- Soft end stop for a sprung wheel carriage when its wheel drops, as when the robot is lifted.
- Lies on a steel floor round an upright 12 mm guide rod. The rod's axis is the datum.
- The carriage's flat underside stands 21 mm above that floor in normal running and must stop after dropping 15 mm.
- The carriage has a bore of 22 mm at its mouth round the rod, so only the metal outside it can touch.
- Room: an opening in the floor begins 18 mm from the rod's axis.
- Load: 45 N at rest on the stop, more as it lands.
- Damp, with some floor cleaner.
- Four in each robot, 4,000 a year.

21 − 15 leaves 6 mm, so the stop is a flat ring cut from 6 mm natural rubber sheet. At this size a die-cut ring needs no mould, and natural rubber takes repeated blows well.

The outside is 33 mm, which stays 1.5 mm short of the opening in the floor. The bore is 12.2 mm, so the ring slips over the rod and is centred by it while its adhesive sets.

Only the band from 22 to 33 mm meets the carriage, about 475 mm². At 45 N that is 0.09 MPa. The ring hardly sinks at rest and keeps its thickness for the landing.

CAD program (CadQuery, mm):

```python
"""Rebound ring."""

import cadquery as cq

PLATE = 3
WHEEL_D = 165
AXLE_Z = WHEEL_D / 2
BOX_LOW = 52
DROOP = 15
BUSH_BORE = 12
AXLE_FLATS = 14
CLAMP_GAP = 0.5
CARRIAGE_Z = AXLE_Z - AXLE_FLATS / 2 + CLAMP_GAP
REBOUND_T = CARRIAGE_Z - DROOP - BOX_LOW - PLATE


def make_rebound_ring():
    return (
        cq.Workplane("XY")
        .circle(16.5)
        .circle(BUSH_BORE / 2 + 0.1)
        .extrude(REBOUND_T)
    )


result = make_rebound_ring()
```
